The drive board of a robot joint lies on an aluminium plate. Two identical supports hold that plate above the motor carrier and lead the board's heat down into it. Between them, contact faces not counted, they may lose no more than 1 K per watt.

The carrier's face has M4 threads on a 94 mm circle, at 110 and 225°. The plate's underside must lie 39 mm above it, and its countersunk holes line up with the threads. Inside the circle stands a brake, 78 across; the carrier's edge is 108 across. The arm accelerates hard but the board weighs little. We need 400 supports a year.

Heat sets the size here, not load. The support is a plain round post of 6061-T6 bar, faced to 39 mm and drilled through at 4.5 for one long M4 screw, which clamps plate, post and carrier together.

The diameter is as large as the place allows. On a 47 mm radius, a 14 mm post ends flush with the carrier's edge and stays 1 mm clear of the brake.

Its section is 138 mm². At 167 W/m K, one post loses 0.039 / (167 x 0.000138) = 1.7 K per watt, and two side by side 0.85, within the limit of 1. The contact faces add something, so both ends are faced flat and left bare. The two posts must match in length, or the plate would tilt.

CAD program (FreeCAD, mm):

```python
"""Medium heat post."""

import FreeCAD as App
import Part
from FreeCAD import Vector

free = 4.5
ear = 3
pillar = 30
post_d = 14

reader = ear + pillar
sink = reader + 6


def make_ring(bore, d, high):
    return Part.makeCylinder(d / 2, high).cut(Part.makeCylinder(bore / 2, high + 2, Vector(0, 0, -1)))


result = make_ring(free, post_d, sink)
Part.show(result)
```
